A toy remote has two trims, each a pair of push switches worked by one tilting key. Design the key. The datum is its tilt axis, z toward the thumb, mm.

- Switch plungers stand at x ±3.3 with their tops at z -3.0, and close after 0.25 of travel. A press may close only one of them.
- The case has two saddles for a 1.6 mm round along y, open downward, from 2.4 to 3.6 on either side of the middle. They leave 0.15 free above the round when it lies on the post. A post 1.2 x 2.8 gives support from below, in the middle, at z -0.8.
- The opening in the case is 13.3 x 4.6 with 1.7 corners. The outer face lies between z 3.0 and 4.3, depending on the place.
- The key goes in from inside and cannot fall out.
- Thumb load 10 N. Needed: 400,000 a year.

One press must close one switch, so the key has to pivot on a real axle and not float on the plungers. I mould key and axle as one ABS piece. The axle, 1.6 mm across and 7 mm long, is wider than the opening, so it also keeps the key in the case.

Two feet, 1.2 x 2.5 mm, reach down to z -3.0 and rest on the plungers. A tilt of nearly 4° lowers a foot's outer edge, 3.9 mm from the middle, by 0.25 mm, the switch's stroke, so the switches themselves end the travel. The 0.15 mm above the axle lets the feet come out a little long without holding a switch shut. A press at the very end of the key takes up this room first and tilts the key about 6°, which moves its top edge outward by 0.5 mm. With 10 N at the very end of the key a foot carries up to 10 x 6 / 3.3 = 18 N, or 6 MPa.

The top is 12 x 4 mm and stands at z 5.0, proud of the case at both places. That leaves 0.65 mm at each end of the opening for the swing. The body is hollow, with walls a little over 1 mm, and ribs tie feet and axle to the top. Two dimples and a middle groove tell the thumb where to press.

The model, in CadQuery:

```python
"""Trim rocker. About its axle, which runs right across it and stands proud of its skirt."""

import math
import cadquery as cq

DRAFT = 1
TX_SEAM = 15.5
TX_BOARD_T = 1.2
TX_BOARD_TOP = TX_SEAM + TX_BOARD_T
ROCKER_L = 12
ROCKER_W = 4
ROCKER_TOP = 31.7
ROCKER_PIVOT = 26.7
TRUNNION_D, TRUNNION_SPAN = 1.6, 7
TACT_PITCH = 6.6
TACT_H = 7


def peg(d, tip, root, draft=DRAFT):
    """A round boss or core pin, d across at its tip and drafted wider toward its root."""
    root_r = d / 2 + abs(root - tip) * math.tan(math.radians(draft))
    return (
        cq.Workplane("XZ")
        .polyline([(0, tip), (d / 2, tip), (root_r, root), (0, root)])
        .close()
        .revolve(360, (0, 0), (0, 1))
    )


def slab(length, width, radius, tip, root, draft=DRAFT):
    """A rounded block, of that size at its tip and drafted wider toward its root."""
    sections = []
    for z, more in ((tip, 0), (root, abs(root - tip) * math.tan(math.radians(draft)))):
        section = cq.Sketch().rect(length + 2 * more, width + 2 * more)
        if radius:
            section = section.vertices().fillet(radius + more).reset()
        sections.append(section.moved(cq.Location((0, 0, z))))
    return cq.Workplane("XY").placeSketch(*sections).loft(ruled=True)


top, skirt, feet = ROCKER_TOP - ROCKER_PIVOT, -TRUNNION_D / 4, TX_BOARD_TOP + TACT_H - ROCKER_PIVOT

rocker = (
    slab(ROCKER_L, ROCKER_W, 1.5, top, 0)
    .faces("<Z").wires().toPending().extrude(skirt)
    .faces(">Z").edges().fillet(0.5)
    .cut(slab(ROCKER_L - 2.2, ROCKER_W - 2.3, 0.5, top - 1.3, skirt))
    .union(cq.Workplane("XZ").circle(TRUNNION_D / 2).extrude(TRUNNION_SPAN / 2, both=True))
    .union(slab(TRUNNION_D + 0.1, ROCKER_W - 1.5, 0, skirt / 2, top - 1, 0.6))
)
for x in (-TACT_PITCH / 2, TACT_PITCH / 2):
    rocker = rocker.union(slab(1.2, ROCKER_W - 1.5, 0, feet, top - 1, 0.6).translate((x, 0, 0)))
    rocker = rocker.cut(peg(1.2, top - 0.25, top, 45).translate((x, 0, 0)))  # finger dimples
rocker = rocker.cut(slab(0.5, ROCKER_W + 1, 0, top - 0.25, top, 45))

result = rocker
```
